A small open aircraft needs a red lens over its tail light, ten a year, out in rain and sun. It mounts on the vertical rear edge of a beam 20 mm thick, in a gap 36 mm high between two painted skins; measured from the middle of that edge, M4 screws sit 151 mm to each side, each through a cap 21 mm long, 30 mm high and 12 mm thick that should finish flush with the lens. Behind the lens lies an LED board of 250 x 20 mm, held by screws whose heads stand 3.8 mm off the beam, and the light should leave as an even bar about 280 mm long.

The lens must pass red light, stand weather and clear the board. I mill it from red cast acrylic, since ten a year do not repay a mould.

It is 324 x 30 x 20 mm, which leaves 3 mm to the skins above and below. A pocket of 262 x 24 mm, 14 mm deep, clears the board by 6 mm at each end and 2 mm along each side. It leaves about 10 mm over the screw heads for the light to spread, and a 6 mm face. Beyond 140 mm from the middle the ends step down to 8 mm, so the 12 mm caps finish flush. The M4 holes are 4.5 mm.

The lens bears on the beam only at its ends. Its long side walls, 3 mm thick, overhang the 20 mm edge, so the pocket is not sealed and the board must tolerate damp.

CAD program (FreeCAD, mm):

```python
"""Lamp lens."""

import FreeCAD as App
import Part
from FreeCAD import Vector

LAMP_L = 280
LAMP_H = 30
LAMP_T = 20
LAMP_STEP = 8
LAMP_SCREW_Y = 151
LAMP_BOARD = (250, 20)
CLEAR = {3: 3.4, 4: 4.5, 5: 5.5, 6: 6.6, 8: 9, 10: 11, 12: 12.2}


def rounded_box(length, width, height, radius):
    """A box centred on the Z axis, standing on z = 0, with rounded upright edges."""
    box = Part.makeBox(length, width, height, Vector(-length / 2, -width / 2, 0))
    upright = [e for e in box.Edges if e.BoundBox.ZLength > height / 2]
    return box.makeFillet(radius, upright)


LENS_L, LENS_POCKET = 2 * LAMP_SCREW_Y + 22, (LAMP_BOARD[0] + 12, LAMP_BOARD[1] + 4, 14, 5)

piece = rounded_box(LENS_L, LAMP_H, LAMP_T, 5)
for s in (-1, 1):
    x = s * (LAMP_L / 2 + 20)
    piece = piece.cut(Part.makeBox(40, 40, 20, Vector(x - 20, -20, LAMP_STEP)))
piece = piece.cut(rounded_box(*LENS_POCKET))
for s in (-1, 1):
    piece = piece.cut(Part.makeCylinder(CLEAR[4] / 2, LAMP_T + 2, Vector(s * LAMP_SCREW_Y, 0, -1)))

result = piece.removeSplitter()
Part.show(result)
```
